- Carries one ball-bearing drawer slide inside a welded stainless cabinet, left or right.
- Datum: the cabinet's outer front face.
- Posts: 20 mm square, at 1.5 to 21.5 mm and at 658.5 to 678.5 mm behind the datum. Nothing else upright stands between them. The posts' inner faces are 545 mm apart; the drawer opening between them is 538 mm wide.
- Slide: 300 long, 35 high, from 22 to 322 mm. Its two M4 screws sit at 60 and 284 mm, at mid-height, and reach 4.8 mm beyond the slide's back.
- Load: half of a drawer with 10 kg in it, pulled out 220 mm. With the drawer's own 5 kg, that puts about 110 N down on the front screw and 40 N up on the rear one.
- 120 a year.

The slide ends in mid-air, 336 mm short of the rear post, so the carrier has to bridge from post to post. It is a flat 304 strip, 667 x 50 x 4 mm, laser-cut. Each end laps its post by 15 mm and is welded there.

On edge, the strip is far stronger than the load asks: about 3.5 N m at the screws gives 2 MPa. The thickness comes from two other needs. It gives an M4 screw one diameter of thread, with no nut behind. It also brings the slide's back 0.5 mm inside the edge of the opening, so the whole slide is clear of the front panel.

The height leaves 7.5 mm above and below the slide. Both threads lie on the centre line, so the same strip turned over fits the other side.

The part in CadQuery (millimetres):

```python
"""Slide carrier, from its middle, 340 behind the cabinet's outer front face; x runs to the rear, z from the posts to the slide."""

import cadquery as cq

DEPTH = 680
SKIN = 1.5
POST = 20
CARRIER_T = 4
SLIDE_Y = 172
SLIDE_HOLES = [(-224 / 2, 0), (224 / 2, 0)]

carrier = (
    cq.Workplane("XY")
    .box(DEPTH - 2 * SKIN - POST / 2, 50, CARRIER_T, centered=(True, True, False))
    .faces(">Z")
    .workplane(origin=(SLIDE_Y - DEPTH / 2, 0, CARRIER_T))
    .pushPoints(SLIDE_HOLES)
    .hole(4)
)

result = carrier
```
